Hollow shaft of a robot joint's motor: 0.4 N m peak at 816 rpm, 100 a year. It carries the rotor, drives the reducer's wave generator and lets wires through. Datum: front face of the rear bearing, positive to the front.

- Rear bearing: 15 mm bore, 4 mm wide, behind the datum; its inner ring is 16.9 mm outside.
- Ring magnet: 9 mm bore, 3 mm long, from −8.2 to −5.2.
- Rotor: 26 mm bore, 11.5 mm long, from 2.8; bonded.
- Wave generator: 8 mm bore, from 15.3 to 26.4, held by set screws.
- Spacer: 8.2 mm bore, 9 mm outside, from 26.4 to 39; it keeps the wave generator on its shoulder.
- Front bearing: 8 mm bore, from 39.2 to 42.7.
- A wire tube, 3.5 mm outside, which doesn't turn with the shaft, runs through from the front. A slip ring capsule of 6.5 mm enters from the rear as far as 2.8, and its drive reaches to 5.8. Neither may touch the shaft.

All the seats are round and share one axis, so the shaft is turned from both ends of a bar. 7075-T6 is strong enough and keeps the spinning mass low. In the 8 mm nose, bored 5 mm, the peak torque causes 400 x 4 / 341 = 4.7 MPa of shear.

Each part but the spacer and the front bearing gets its own step. The rear bearing stops at a 16.4 mm shoulder, which touches only the inner ring. A thin 28 mm collar locates the rotor, and a 12 mm shoulder the wave generator. The front bearing is pressed on flush with the end of the nose; it has no shoulder, as the wave generator has to pass over its seat. The seats for rotor and magnet are 0.03 mm under size, as room for the bond.

The 5 mm bore leaves 0.75 mm round the wire tube. At the rear it opens to 7.5 mm, up to 6.8 mm past the datum, and clears the capsule by 0.5 mm. That leaves a wall of only 0.7 mm under the ring magnet, which carries no load but the magnet.

The model, in build123d:

```python
"""Large rotor shaft. z points to the front; the datum, the front face of the rear bearing, lies at z = -25.8."""

from types import SimpleNamespace
from build123d import *

CAP_HEADS = {2: (3.8, 2, 1.5), 2.5: (4.5, 2.5, 2), 3: (5.5, 3, 2.5), 4: (7, 4, 3), 5: (8.5, 5, 4), 6: (10, 6, 5), 6.35: (9.5, 6.35, 4.76), 8: (13, 8, 6)}
LARGE = SimpleNamespace(
    name="Large", seat=74.5, collar=82.5, ring=88.6, link_screws=6, rated=23, peak=37, speed=36, ring_screws=12, flange_turn=15,
    ratio=136, spline=60, spline_w=6.5, spline_z=0.6, spline_pcd=54, spline_screw=(3, 12), teeth=43.18, cup=21.4,
    boss=27.2, boss_t=3.6, boss_bore=11, boss_pcd=19, boss_screw=(3, 12), hub=18.8, hub_h=4.6, shaft=8, shaft_bore=5, set_screw=(3, 5),
    bearing=(50, 66, 8), bearing_z=10, nut=48, encoder=51, web=61.8, flange_t=5.5, flange_hub=27.2, spoke=7, pin=(3, 8), pin_pcd=21, front_bearing=(8, 12, 3.5),
    stator=50, air=35, rotor_bore=26, stack_z=-21, coil=4, lead_r=21, pilot=61, pilot_h=2, can=55, can_pcd=67.6, can_turn=45, oring=60)
SMALL = SimpleNamespace(
    name="Small", seat=58, collar=64.5, ring=70.6, link_screws=4, rated=5, peak=6.8, speed=48, ring_screws=6, flange_turn=0,
    ratio=110, spline=40, spline_w=5, spline_z=2.3, spline_pcd=35, spline_screw=(2.5, 10), teeth=27.94, cup=17.2,
    boss=17.5, boss_t=2.35, boss_bore=7, boss_pcd=12.5, boss_screw=(2, 10), hub=12.5, hub_h=3.6, shaft=5, shaft_bore=3.9, set_screw=(2, 3),
    bearing=(40, 51, 5), bearing_z=10.5, nut=34, encoder=37, web=47, flange_t=4.5, flange_hub=22.5, spoke=4, pin=(2, 6), pin_pcd=14.5, front_bearing=(5, 8, 2.5),
    stator=40, air=25.5, rotor_bore=17, stack_z=-18, coil=3.6, lead_r=15, pilot=45, pilot_h=3, can=44.4, can_pcd=51.4, can_turn=0, oring=45)
CLAMP_T = 5
REAR_BEARING = (15, 21, 4)
BOARD_T = 1.6
BOND = 0.03
FLANGE_PILOT = 1.2
ENCODER_W = 2.2
SPOKE_DROP = 1
MAGNET = (9, 16, 3)
MAGNET_GAP = 0.4
SLIP_L = 13
SLIP_POCKET = 7.5
TUBE_SLOT = (1.587, 3)
for a in (LARGE, SMALL):
    a.boss_z = a.spline_z + a.cup
    a.face_z = a.boss_z + a.flange_t
    a.hub_z = a.spline_z - a.spline_w - a.hub_h
    a.bearing_top = a.bearing_z + a.bearing[2]
    a.floor_z = a.stack_z - a.coil - 0.8
    a.ring_top, a.nose_z = a.bearing_top - FLANGE_PILOT, a.boss_z - 0.6
    a.magnet_z = a.floor_z - REAR_BEARING[2] - 1.2 - MAGNET[2]
    a.back_z = a.magnet_z - MAGNET_GAP
    a.reader_x = (a.encoder + ENCODER_W) / 2 - 0.7
    a.spoke_z = a.face_z - SPOKE_DROP
    a.clamp_z = a.boss_z - a.boss_t - CLAMP_T
    a.flange_pcd = min((a.seat + a.bearing[1]) / 2, a.seat - CAP_HEADS[2][0] - 0.1)
    a.tube_z = a.back_z - BOARD_T + SLIP_L + 0.5


def outline(*points, plane=Plane.XY, broken=chamfer):
    """A polygon; a third number chamfers (or rounds) that corner."""
    with BuildSketch() as sketch:
        Polygon(*[p[:2] for p in points], align=None)
        for p in points:
            if len(p) > 2:
                broken(sketch.vertices().sort_by_distance((*p[:2], 0))[0], p[2])
    face = sketch.sketch.face()
    return plane * (face if face.normal_at().Z > 0 else -face)


def half_section(*points):
    """The (radius, height) outline of a turned piece."""
    return outline(*points, plane=Plane.XZ)


a = LARGE

journal, seat, nose, tail = REAR_BEARING[0] / 2, a.rotor_bore / 2 - 0.015, a.shaft / 2, (MAGNET[0] - BOND) / 2
rear, magnets, tip, pocket = a.magnet_z + MAGNET[2], a.stack_z - 2, a.clamp_z + a.front_bearing[2], a.tube_z + TUBE_SLOT[1] + 0.5
with BuildPart() as shaft:
    revolve(half_section((SLIP_POCKET / 2, a.magnet_z), (tail, a.magnet_z, 0.2), (tail, rear), (journal, rear, 0.2), (journal, a.floor_z), (journal + 0.7, a.floor_z), (journal + 0.7, magnets - 1),
                         (seat + 1, magnets - 1), (seat + 1, magnets), (seat, magnets), (seat, magnets + 11.5, 0.4), (nose + 2, magnets + 11.5), (nose + 2, a.hub_z), (nose, a.hub_z), (nose, tip, 0.25),
                         (a.shaft_bore / 2, tip), (a.shaft_bore / 2, pocket), (SLIP_POCKET / 2, pocket)), Axis.Z)

result = shaft.part
```
